A mobile robot's sprung bumper slides back 8 mm on two of these, 2,000 a year, and each must guide it, stop it at both ends and work a switch. Measured rearward from the back of the bumper's 4 mm steel bracket, a fixed acetal guide begins at 38 mm and is 50 mm long, with a bore 10.1 mm high and 11.9 mm wide so that one corner can give alone; a coil spring of 16.2 mm inside diameter sits between bracket and guide, and a switch plunger on the same axis rests 95.6 mm from the bracket. It works in splashes, and if the robot drives into a wall, one may take the full 714 N. An M6 screw from the front, through a 6.6 mm hole in the bracket, fixes each rod.

One stepped rod does all three jobs. Its front part is 14 mm thick and 30 mm long, so its shoulder stands 8 mm ahead of the guide and ends the stroke there. The spring runs over it with 1.1 mm to spare all round.

Behind the shoulder the rod is 9.9 mm thick, 0.2 mm under the bore's height, and ends level with the guide's rear face at 88 mm. A large washer, 18 mm across and 1.6 mm thick, under an M6 screw holds it in; the 10 mm screw head alone would slip through the bore. The 6 mm screw head brings the end to 95.6 mm, where the plunger rests.

At 714 N the shoulder presses on about 56 mm² of acetal, or 13 N/mm².

Stainless 303 turns well and stands the splashes. The rod is turned from 14 mm bright bar, so only the sliding part is cut down, and both ends are tapped M6, 12 mm deep.

The model, in CadQuery:

```python
"""Guide rod: z runs rearward from the back of the bracket.

CARRIER_Y and GUIDE_Y are measured from the bumper's nose, 50 mm ahead of that.
"""

import math
import cadquery as cq

GUIDE_Y = 88
GUIDE_BLOCK = (44, 50, 40)
BUMPER_TRAVEL = 8
CARRIER_Y = 50


def tapped(d, start, depth):
    """A blind hole at its thread's size, down (depth below 0) or up from a face, that ends in the drill's point."""
    way, core = math.copysign(1, depth), d - {5: 0.8, 6: 1, 8: 1.25}[d]
    end = start + depth
    return (
        cq.Workplane("XZ")
        .moveTo(0, start)
        .lineTo(d / 2, start)
        .lineTo(d / 2, end)
        .lineTo(core / 2, end)
        .lineTo(core / 2, end + way * 4)
        .lineTo(0, end + way * (4 + 0.3 * core))
        .close()
        .revolve(360, (0, 0), (0, 1))
    )


END_THREAD = 12
SHOULDER = GUIDE_Y - CARRIER_Y - BUMPER_TRAVEL
LENGTH = GUIDE_Y - CARRIER_Y + GUIDE_BLOCK[1]

# Two diameters, with both ends chamfered
rod = (
    cq.Workplane("XY")
    .circle(14 / 2)
    .extrude(SHOULDER)
    .faces(">Z")
    .workplane()
    .circle(9.9 / 2)
    .extrude(LENGTH - SHOULDER)
    .faces("<Z or >Z")
    .edges()
    .chamfer(0.5)
)

result = rod.cut(tapped(6, 0, END_THREAD)).cut(tapped(6, LENGTH, -END_THREAD))
```
